At the bottom of a suction tool, this part closes the body and holds the bush in which a sprung Ø20 wand slides. The wand's axis is the origin. The body's underside spans x −22 to 30 and y −29 to 18, with 5 mm corners, and has M4 threads at (23, −22), (−15, −22), (23, 11) and (−15, 11). A vacuum block hangs on the body's side from y = 18 to 34 and ends 1 mm above the underside; it should be protected from below. The bush is Ø23 and 11.5 mm long, with a Ø30 × 1.5 flange that stops the wand's piston: 11 N of spring plus a 1 kg item, and side knocks. 400 are needed a year.

The bush's flange is the wand's end stop, so I shut it in between plate and body. A Ø30.4 recess, 1.5 mm deep, takes it in the upper face, and neither glue nor a circlip carries the load.

The plate is 10 mm thick, which supports most of the bush against side knocks and sinks the M4 heads 4.2 mm, with 5.8 mm of metal left under them. No screw head then stands out to catch in a pile of parts.

It follows the body's outline but runs on to y = 34, so it covers the vacuum block from below. It is milled from 6061 with all holes parallel, and anodised black.

CAD program (FreeCAD, mm):

```python
"""End plate. The wand's axis is x = y = 0; z = 0 is the robot's tool flange, 172 above the body's underside, so the plate's upper face lies at z = -172."""

import FreeCAD as App
import Part
from FreeCAD import Vector

CLEAR = {2: 2.4, 2.5: 2.9, 3: 3.4, 4: 4.5, 5: 5.5, 6: 6.6, 10: 11}
CAP_SINK = {3: (6, 3.2), 4: (7.5, 4.2), 5: (9, 6.5), 6: (11, 6.5)}
ADAPTER = 12
COUPLING = 8
PLATE = 12
COLLAR = 9
TOOL_NECK = (44, 26)
PLATE_AT = -ADAPTER - COUPLING
BODY_AT = PLATE_AT - PLATE - COLLAR - TOOL_NECK[1]
BODY_X, BODY_Y, BODY_LENGTH, BODY_CORNER, END_PLATE = (-22, 30), (-29, 18), 105, 5, 10
BODY_END = BODY_AT - BODY_LENGTH
END_PLATE_SCREWS = ((23, -22), (-15, -22), (23, 11), (-15, 11))
BUSH = (20.05, 23, 11.5)
BUSH_FLANGE = (30, 1.5)
EJECTOR_DEPTH = 16
DOWN = Vector(0, 0, -1)
UP = Vector(0, 0, 1)


def drilled(places, direction, d, depth, sink):
    holes = []
    for place in places:
        holes.append(Part.makeCylinder(d / 2, depth, place, direction))
        holes.append(Part.makeCylinder(sink[0] / 2, sink[1], place, direction))
    return holes


def cut_holes(piece, *groups):
    """Cuts groups of holes into the part that is being built."""
    for holes in groups:
        for hole in holes:
            piece = piece.cut(hole)
    return piece


def body_block(z, height, extra=0):
    block = Part.makeBox(BODY_X[1] - BODY_X[0], BODY_Y[1] - BODY_Y[0] + extra, height, Vector(BODY_X[0], BODY_Y[0], z))
    corners = [e for e in block.Edges if e.BoundBox.ZLength > height / 2]
    return block.makeFillet(BODY_CORNER, corners)


def end_plate_screws(z):
    return [Vector(x, y, z) for x, y in END_PLATE_SCREWS]


def end_plate_holes():
    under = BODY_END - END_PLATE
    return [
        drilled(end_plate_screws(under), UP, CLEAR[4], END_PLATE + 0.5, CAP_SINK[4]),
        drilled([Vector(0, 0, BODY_END)], DOWN, BUSH[1], END_PLATE + 0.5, (BUSH_FLANGE[0] + 0.4, BUSH_FLANGE[1])),
    ]


piece = body_block(BODY_END - END_PLATE, END_PLATE, EJECTOR_DEPTH)
piece = cut_holes(piece, *end_plate_holes())

result = piece.removeSplitter()
Part.show(result)
```
